Between the two wheels of a suction blower, eight fixed vanes lead the air back inward. I need the part that closes their inlet side, so that air goes round its outer edge and returns between the vanes.

Take heights from the vanes' edges, toward the inlet. Each vane follows a 31 mm arc centred 36 mm from the axis, the centres 45° apart. Its three tabs, 0.8 x 3 mm and 2.15 mm high, stand at 46.3°, 97.8° and 123.6° round the arc, anticlockwise from the outward radius as seen from the inlet. They get crushed over to hold your part.

A 24 mm spacer turns in the middle. The first wheel, 120 mm across, turns above, with its lowest points at 2.6 mm. Stay 1 mm from both. The casing's bore is 142 mm and the opening into the next wheel is 40 mm.

Expect 45 l/s, some dust, and at most 12 kPa across the part. Yearly need: 200,000.

Everything this part does can be done by a flat disc, so it is stamped from 0.8 mm galvanised steel with no forming. It stands still, so the weight of steel loads no bearing.

The sheet leaves 2.15 - 0.8 = 1.35 mm of each tab to crush into a head. A head 0.5 mm high tops out at 1.3 mm, which leaves 1.3 mm to the turning wheel. The 24 slots are 0.9 x 3.1 mm, 0.1 mm larger than the tabs each way, so all of them drop in together. At 12 kPa the disc carries about 0.012 × π × (64.5² - 13²) = 150 N, or 6 N a tab.

The outside is 129 mm. That leaves 1.8 mm of metal beyond the outermost slots and a 6.5 mm gap to the casing. The gap's area is 2,770 mm², about twice that of the 40 mm opening, so it does not throttle the air.

The 26 mm bore clears the spacer by 1 mm all round. A wider one would let more air skip the vanes.

The part in CadQuery (millimetres):

```python
"""Return disc."""

import cadquery as cq

SHEET = 0.8  # thickness of the disc, and of the vanes and their tabs
TAB, TAB_PLAY = 3, 0.1
RETURN = dict(count=8, rim=64.5, centre=36, radius=31, start=42, span=103, tabs=(0.14, 0.39, 0.89))
SPACER_R = 12


def polar(radius, angle):
    """A place at a radius and angle, turned to face outwards."""
    return cq.Location((0, 0, 0), (0, 0, 1), angle) * cq.Location((radius, 0, 0))


def tab_places(vane):
    """Where a vane's tabs stand, about the centre of its arc."""
    return [polar(vane["radius"], 180 - vane["start"] - f * vane["span"]) for f in vane["tabs"]]


def vane_places(vane):
    return [polar(vane["centre"], i * 360 / vane["count"]) for i in range(vane["count"])]


def slot_places(vane):
    return [place * tab for place in vane_places(vane) for tab in tab_places(vane)]


RETURN_BORE = 2 * SPACER_R + 2
bore = RETURN_BORE
vane = RETURN

disc = (
    cq.Workplane("XY")
    .circle(vane["rim"])
    .circle(bore / 2)
    .extrude(SHEET)
    .pushPoints(slot_places(vane))
    .rect(SHEET + TAB_PLAY, TAB + TAB_PLAY)
    .cutBlind(SHEET)
)

result = disc
```
